This part closes the top of a hydraulic cylinder in a prosthetic knee and guides its 10 mm rod.

Heights are from the cylinder's top face. The aluminium mouth is threaded M29 x 1, 6 deep; below it a 28 mm recess goes down to -7.5, and a cone leads from there into a 27 mm bore, which runs from -8.4 down to -15.7. Oil ports open into that bore round -13.5 and must stay free. The piston's top comes up to -16.5, and to -15.7 when a hard stop squeezes the knee's bumper. Above, the rod's eye comes down to +20.2, and a screwed gland with a hexagon head, 5 high and 17 across flats, stands on your part. The gland has an M16 x 1 thread and a 13.9 mm spigot, reaches 10.3 below its head, and keeps the rod seal (10 x 14 x 4) in place. The rod runs in a plain bush, 10 x 12 x 10. Outside, stay within 33 mm.

Pressure below reaches 130 bar. The upper end stands in the open and gets wet. One per knee, 400 a year.

130 bar on the ring between the 27 mm bore and the 10 mm rod push upward with 13 x 494 = 6.4 kN. About 3 mm of full M29 x 1 thread hold it. Counting half that length as metal, the cylinder's aluminium thread sees about 46 MPa in shear.

I turn the collar from 303 stainless, since half of it stands in the wet. Spigot, thread and bush seat come from one chucking, so the rod runs true to the cylinder.

Below the thread a 26.9 mm spigot carries an O-ring of 1.5 mm cord in a groove 1.2 deep. Further down it narrows to 18 mm, which leaves the oil ports free while the bush sits deep, close to the piston.

The rod seal lies above the bush in a 14 mm seat. The collar stands 12.5 mm high; with the gland's head that makes 17.5, and the eye clears it by 2.7. Two 2 mm holes in the top take a pin spanner. The corners of the gland's head reach 9.8 from the axis, and could cover 0.2 of a hole that began at 9.6. So the holes sit 11 from the axis and begin at 10, which clears the corners by 0.2 and leaves 1 mm of wall outside. A forked spanner that straddles the gland's head can thus turn the collar, or hold it while the gland is turned.

The part in build123d (millimetres):

```python
"""Collar."""

import math
from build123d import *

SIDES = (-1, 1)
ROD_D = 10
THROAT_D = 27
COLLAR_THREAD = 29
COLLAR_THREAD_L = 6
COLLAR_D, COLLAR_FLARE_D, COLLAR_H, COLLAR_SPIGOT = 26, 31, 12.5, 15
COLLAR_GROOVE, STATIC_GROOVE_DEPTH, SPANNER_R, RELIEF_W = (-10.4, -8.4), 1.2, 11, 2.2
GLAND_THREAD = 16
GLAND_SPIGOT = 10.3
ROD_SEAL_D = 14
ROD_SEAL_H = 4
GUIDE_D = 12
GUIDE_L = 10


def half_section(*points):
    """A face through (radius, z) corners, to be revolved about Z; a third number rounds that corner."""
    with BuildSketch(Plane.XZ) as sketch:
        Polygon(*[p[:2] for p in points], align=None)
        for r, z, radius in (p for p in points if len(p) == 3):
            fillet(sketch.vertices().sort_by_distance((r, z, 0))[0], radius)
    return sketch.sketch.face()


def groove(r, floor, z0, z1):
    """The corners of a groove in a half section."""
    return [(r, z0), (floor, z0), (floor, z1), (r, z1)]


def toward(at, along):
    return Plane(at, z_dir=along).location


def bore(at, along, d, depth, point=0):
    """The room that a tool leaves on its way from at: flat bottomed, or with a drill's point of that angle."""
    tip = d / 2 / math.tan(math.radians(point / 2)) if point else 0
    room = Solid.revolve(half_section((0, 0), (d / 2, 0), (d / 2, depth), (0, depth + tip)), 360, Axis.Z)
    return room.moved(toward(at, along))


def cut(*rooms):
    add(rooms, mode=Mode.SUBTRACT)


# Cylinder head; z = 0 lies on the cylinder's top face
r, low, thread = THROAT_D / 2 - 0.03, -COLLAR_SPIGOT, COLLAR_THREAD / 2
seal = COLLAR_H - GLAND_SPIGOT - ROD_SEAL_H - 0.2
with BuildPart() as collar:
    revolve(half_section((GUIDE_D / 2, low + 0.3), (GUIDE_D / 2 + 0.3, low), (9, low), (9, low + 3.8), (r - 0.3, low + 3.8), (r, low + 4.2),
                         *groove(r, THROAT_D / 2 - STATIC_GROOVE_DEPTH, *COLLAR_GROOVE), (r, -COLLAR_THREAD_L), (thread - 0.7, -COLLAR_THREAD_L), (thread, -COLLAR_THREAD_L + 0.7),
                         (thread, -RELIEF_W), (thread - 0.7, -1.5), (thread - 0.7, 0), (COLLAR_FLARE_D / 2, 0), (COLLAR_FLARE_D / 2, 1.3, 1),
                         (COLLAR_D / 2, 5.5, 4), (COLLAR_D / 2, COLLAR_H, 0.6), (GLAND_THREAD / 2, COLLAR_H), (GLAND_THREAD / 2, COLLAR_H - 7),
                         (GLAND_THREAD / 2 - 0.5, COLLAR_H - 7), (GLAND_THREAD / 2 - 0.5, seal + 5.2), (ROD_SEAL_D / 2, seal + 4.4), (ROD_SEAL_D / 2, seal),
                         (ROD_D / 2 + 0.15, seal), (ROD_D / 2 + 0.15, low + GUIDE_L), (GUIDE_D / 2, low + GUIDE_L)), Axis.Z)
    for side in SIDES:      # for a pin spanner, clear of the corners of the gland's head
        cut(bore((side * SPANNER_R, 0, COLLAR_H), (0, 0, -1), 2, 3, 118))

result = collar.part
```
